This is the body of a 100 x 50 mm caster wheel, between its bearings and its tyre. Take the wheel's mid-plane as datum. Two sealed bearings, 40 mm outside and 12 mm wide, have their inner faces 11 mm either side of it. A loose spacer, 22 mm across, lies between their inner rings. Outside each bearing a plastic cover, 40.2 mm across and 4.5 mm deep, is pressed into the hub and ends flush with it, 27.5 mm from the mid-plane. The legs stand 30 mm from the mid-plane. A polyurethane tyre, which will not bond reliably, is moulded round the core; its grooves reach in to 46 mm radius at the middle and 45.4 mm at 15 mm to either side, and need 2.5 mm of tyre beneath them. The wheel carries 2,160 N, with up to 648 N sideways at the floor, from -10 to 50 °C. The caster must stay light and cheap, so seats cannot be machined. The need is 100,000 a year.

PP gives a light core with bearing seats straight from the mould. The seats are 0.1 to 0.3 mm tight over their draft, because at 50 °C PP outgrows the steel ring by about 0.13 mm.

Thick PP would form voids, so the hub and rim walls are about 4.5 and 4.3 mm at their ends. The 32 mm wide web is cored by 18 pockets, nine from each side in turn. This leaves radial walls and floors about 3 mm thick, with three outer ribs a side.

Eighteen lands stop each bearing. Inside the bearing's rounded corner they offer about 86 mm², so 648 N gives 7.5 MPa. A thin wall at mid-plane lets the melt in from a central sprue; its 24 mm hole then keeps the spacer roughly in line.

Outside, a T-shaped rim holds the tyre against sideways push, and 18 holes through its stem stop it turning. The T ends at 42.7 mm radius in the middle and 42.5 mm at its edges, leaving at least 2.9 mm of tyre.

CAD program (FreeCAD, mm):

```python
"""Wheel core."""

from math import radians, tan
import FreeCAD as App
import Part
from FreeCAD import Vector

WHEEL_W = 50
RIM_D, RIM_BORE, HUB_W, HUB_EDGE_R = 72, 63.5, 55, 0.8
HUB_D, RIB_T = 49, 4.5
RIBS, RIB_SUNK, RIB_TURN = 3, 2, 96
MARKS, MARK_D, MARK_R, MARK_DEEP, MARK_TURN = 4, 3, 22, 0.2, -3  # ejector marks
WEB_W, CELLS, CELL_W, CELL_H, CELL_FLOOR, CELL_R = 32, 9, 8.4, 7, 3, 1
ROOT_R, DRAFT = 0.8, 0.75
KEY_R, KEY_T, KEY_W, KEY_STEM, KEY_HOLE_D = 39.5, 3, 30, 4, 2.5  # T-rim that locks the tyre
HUB_BORE, HUB_LEAD, SEAT_DRAFT = 39.98, 0.3, 0.55  # at the mouth; with its draft the seat is 0.1 to 0.3 tight on the 6203
SEAT_Y, STOP_D, STOP_T = 11, 35, 3  # castellated shoulder that the outer rings are pressed against
GATE_T, GATE_HOLE = 3, 24  # the core is filled through this wall, which then holds the loose spacer in line

ORIGIN, X_AXIS, Z_AXIS = Vector(0, 0, 0), Vector(1, 0, 0), Vector(0, 0, 1)


def polar_array(shape, radius, start, count):
    """Copies of a shape, moved out along X and spread evenly about Z."""
    first = shape.translated(Vector(radius, 0, 0))
    return [first.rotated(ORIGIN, Z_AXIS, start + i * 360 / count) for i in range(count)]


def drafted_block(length, width, height):
    """Block that stands centred on the XY plane and narrows upwards by the draft."""
    x, y, inset = length / 2, width / 2, height * tan(radians(DRAFT))
    block = Part.makeWedge(-x, 0, -y, inset - y, inset - x, x, height, y, y - inset, x - inset)
    return block.rotated(ORIGIN, X_AXIS, 90)


def web_cell():
    """One of the pockets that core the web from the near side."""
    middle, top, depth = (HUB_D + RIM_BORE) / 4, WEB_W / 2 + ROOT_R, WEB_W + ROOT_R - CELL_FLOOR
    outer = CELL_W / 2
    inner = outer - CELL_H * tan(radians(90 / CELLS))
    points = [
        Vector(middle + CELL_H / 2, -outer, top), Vector(middle + CELL_H / 2, outer, top),
        Vector(middle - CELL_H / 2, inner, top), Vector(middle - CELL_H / 2, -inner, top),
    ]
    outline = Part.makePolygon(points + points[:1])
    centres = outline.makeOffset2D(-CELL_R)  # runs through the centres of the corner arcs
    mouth = centres.makeOffset2D(CELL_R)
    floor = centres.makeOffset2D(CELL_R - depth * tan(radians(DRAFT))).translated(Vector(0, 0, -depth))
    cell = Part.makeLoft([mouth, floor], True)
    bottom = min(cell.Faces, key=lambda face: face.CenterOfMass.z)
    return cell.makeFillet(ROOT_R, bottom.Edges)


def plain_core():
    """Hub, solid web, rim, and the T-rim with the holes that the tyre flows through."""
    lean, web, stem, gate = tan(radians(DRAFT)), WEB_W / 2, KEY_STEM / 2, GATE_T / 2
    hub, rim, key, bore, mouth = HUB_W / 2, WHEEL_W / 2, KEY_W / 2, HUB_BORE / 2, HUB_W / 2 - 3 * HUB_LEAD
    points = [
        (GATE_HOLE / 2, 0), (KEY_R + KEY_T + key * lean, 0), (KEY_R + KEY_T, key), (KEY_R, key),
        (KEY_R - key * lean, stem), (RIM_D / 2 + rim * lean, stem), (RIM_D / 2, rim), (RIM_BORE / 2, rim),
        (RIM_BORE / 2 - (rim - web) * lean, web), (HUB_D / 2 + (hub - web) * lean, web), (HUB_D / 2, hub),
        (bore + HUB_LEAD, hub), (bore, mouth), (bore - (mouth - gate) * tan(radians(SEAT_DRAFT)), gate),
        (GATE_HOLE / 2, gate),
    ]
    outline = Part.makePolygon([Vector(x, 0, z) for x, z in points + points[:1]])
    half = Part.Face(outline).revolve(ORIGIN, Z_AXIS, 360)

    circles = [e for e in half.Edges if isinstance(e.Curve, Part.Circle)]
    roots = [e for e in circles if min(abs(e.Curve.Center.z - level) for level in (web, stem)) < 0.1]
    half = half.makeFillet(ROOT_R, roots)

    circles = [e for e in half.Edges if isinstance(e.Curve, Part.Circle)]
    hub_edges = [e for e in circles if abs(e.Curve.Center.z - hub) < 0.01 and abs(e.Curve.Radius - HUB_D / 2) < 0.01]
    half = half.makeFillet(HUB_EDGE_R, hub_edges)

    core = half.fuse(half.mirror(ORIGIN, Z_AXIS)).removeSplitter()
    hole = Part.makeCylinder(KEY_HOLE_D / 2, KEY_W, Vector(0, 0, -KEY_W / 2))
    holes = polar_array(hole, (RIM_D / 2 + KEY_R) / 2, RIB_TURN + 90 / CELLS, 2 * CELLS)
    return core.cut(holes)


cell, step = web_cell(), 180 / CELLS
stop = drafted_block(HUB_BORE - STOP_D, STOP_T, SEAT_Y)
near_shoulder = polar_array(stop, HUB_BORE / 2, RIB_TURN, 2 * CELLS)
far_shoulder = polar_array(stop.rotated(ORIGIN, X_AXIS, 180), HUB_BORE / 2, RIB_TURN, 2 * CELLS)
core = plain_core().fuse(near_shoulder).fuse(far_shoulder)

rib = drafted_block((RIM_BORE - HUB_D) / 2 + 2, RIB_T, (WHEEL_W - WEB_W) / 2 - RIB_SUNK)
rib = rib.translated(Vector(0, 0, WEB_W / 2))

for turn, way in ((RIB_TURN, 1), (RIB_TURN + 180 / RIBS, -1)):  # the far ribs stand between the near ones
    flip = 90 - 90 * way
    pockets = polar_array(cell.rotated(ORIGIN, X_AXIS, flip), 0, turn + step, CELLS)
    ribs = polar_array(rib.rotated(ORIGIN, X_AXIS, flip), (HUB_D + RIM_BORE) / 4, turn, RIBS)
    core = core.cut(pockets).fuse(ribs)

mark = Part.makeCylinder(MARK_D / 2, MARK_DEEP, Vector(0, 0, HUB_W / 2 - MARK_DEEP))
marks = polar_array(mark, MARK_R, MARK_TURN, MARKS)

result = core.cut(marks).removeSplitter()
Part.show(result)
```
